This wheel guides a rubber track round the front end of a snow blower's track unit, two to a machine and 400 a year. The track has two rows of guide horns inside, together 34 mm wide and 20 mm high, and the wheel turns on two 6004 bearings (42 mm outside, 12 wide) held 36 mm apart by a spacer on an M20 axle; the axle's arms stand 79 mm apart, and a plate that moves with them lies 80 mm behind the axle's centre. It carries 0.9 kN at rest and twice that on a kerb, at about 150 rpm, in slush, salt and frost.

Salt and packed snow argue for a plastic that doesn't rust and soaks up very little water, so I turn it from acetal rod; 400 a year doesn't call for a mould.

The wheel is 60 mm wide and 136 mm in diameter, which leaves 12 mm to the plate behind it. Two 11 mm rims carry the track on either side of a 38 mm groove, 2 mm clear of the horns on each side. The groove goes down to a 56 mm hub, so the horn tips run 20 mm above its floor and snow has somewhere to go.

Each end has a 12 mm deep bearing seat, 0.08 mm under the bearing's size, since acetal gives more than metal. A 34 mm bore joins them and leaves the shoulders. Six 24 mm holes through both rims take out about 84 g.

The part in build123d (millimetres):

```python
"""Front idler."""

import math
from build123d import *

PRESS_PLASTIC = 0.08
FRONT_R = 68
WHEEL_W = 60
WHEEL_GAP = 38
WHEEL_HUB_R = 28
FRONT_HOLES, FRONT_HOLE_D, FRONT_HOLE_R = 6, 24, 46
BEARINGS = {6002: (15, 32, 9, 20.4), 6004: (20, 42, 12, 27)}  # bore, outside, width, inner ring
CUT = Mode.SUBTRACT


def contour(corners, inset=0, closed=True):
    """Straights and arcs through corners (x, y) or (x, y, radius), moved to the left by inset."""
    points, spots = [Vector(*c[:2]) for c in corners], []
    ways = [(b - a).normalized() for a, b in zip(points, points[1:] + points[:1])]
    for k, (point, corner) in enumerate(zip(points, corners)):
        come = ways[k - 1] if closed or k else ways[0]
        go = ways[k] if closed or k < len(points) - 1 else come
        half = math.atan2(come.cross(go).Z, come.dot(go)) / 2
        left, hand = Vector(0, 0, 1).cross(come + go).normalized(), math.copysign(1, half)
        point += left * (inset / math.cos(half))
        if len(corner) > 2:
            radius = corner[2] - inset * hand
            reach = radius * math.tan(abs(half))
            spots.append((point - come * reach, point + left * (hand * radius * (1 / math.cos(half) - 1)), point + go * reach))
        else:
            spots.append((point,))
    edges = []
    for k, spot in enumerate(spots):
        if len(spot) == 3:
            edges.append(Edge.make_three_point_arc(*spot))
        if closed or k < len(spots) - 1:
            edges.append(Edge.make_line(spot[-1], spots[(k + 1) % len(spots)][0]))
    return edges


def outline(corners, inset=0):
    """The face inside the corners, shrunk by inset."""
    area = sum(a[0] * b[1] - b[0] * a[1] for a, b in zip(corners, corners[1:] + corners[:1]))
    return Face(Wire(contour(corners if area > 0 else corners[::-1], inset)))


def chamfered(profile):
    """Corners (r, z) of a turned section; (r, z, c) is broken by c."""
    out = []
    for before, corner, after in zip(profile[-1:] + profile, profile, profile[1:] + profile[:1]):
        for other in (before, after) if len(corner) > 2 else ():
            share = corner[2] / math.dist(corner[:2], other[:2])
            out.append((corner[0] + (other[0] - corner[0]) * share, corner[1] + (other[1] - corner[1]) * share))
        out += [corner] * (len(corner) == 2)
    return out


def turn(profile, axis=Plane.XY, mode=Mode.ADD):
    """Revolves a section (r, z) about the normal of the plane."""
    revolve(axis * (Plane.XZ * outline(chamfered(profile))), Axis(axis.origin, axis.z_dir), mode=mode)


def wheel_profile(radius):
    """Two rims that straddle the track's horns, with a seat for a 6004 bearing in each."""
    _, outside, width, _ = BEARINGS[6004]
    seat = (outside - PRESS_PLASTIC) / 2
    half = [(outside / 2 - 4, WHEEL_W / 2 - width), (seat, WHEEL_W / 2 - width), (seat, WHEEL_W / 2, 0.5), (radius, WHEEL_W / 2, 2), (radius, WHEEL_GAP / 2), (WHEEL_HUB_R, WHEEL_GAP / 2)]
    return [(r, -z, *c) for r, z, *c in half] + half[::-1]


with BuildPart() as wheel:
    turn(wheel_profile(FRONT_R))
    with PolarLocations(FRONT_HOLE_R, FRONT_HOLES):
        Cylinder(FRONT_HOLE_D / 2, WHEEL_W, mode=CUT)

result = wheel.part
```
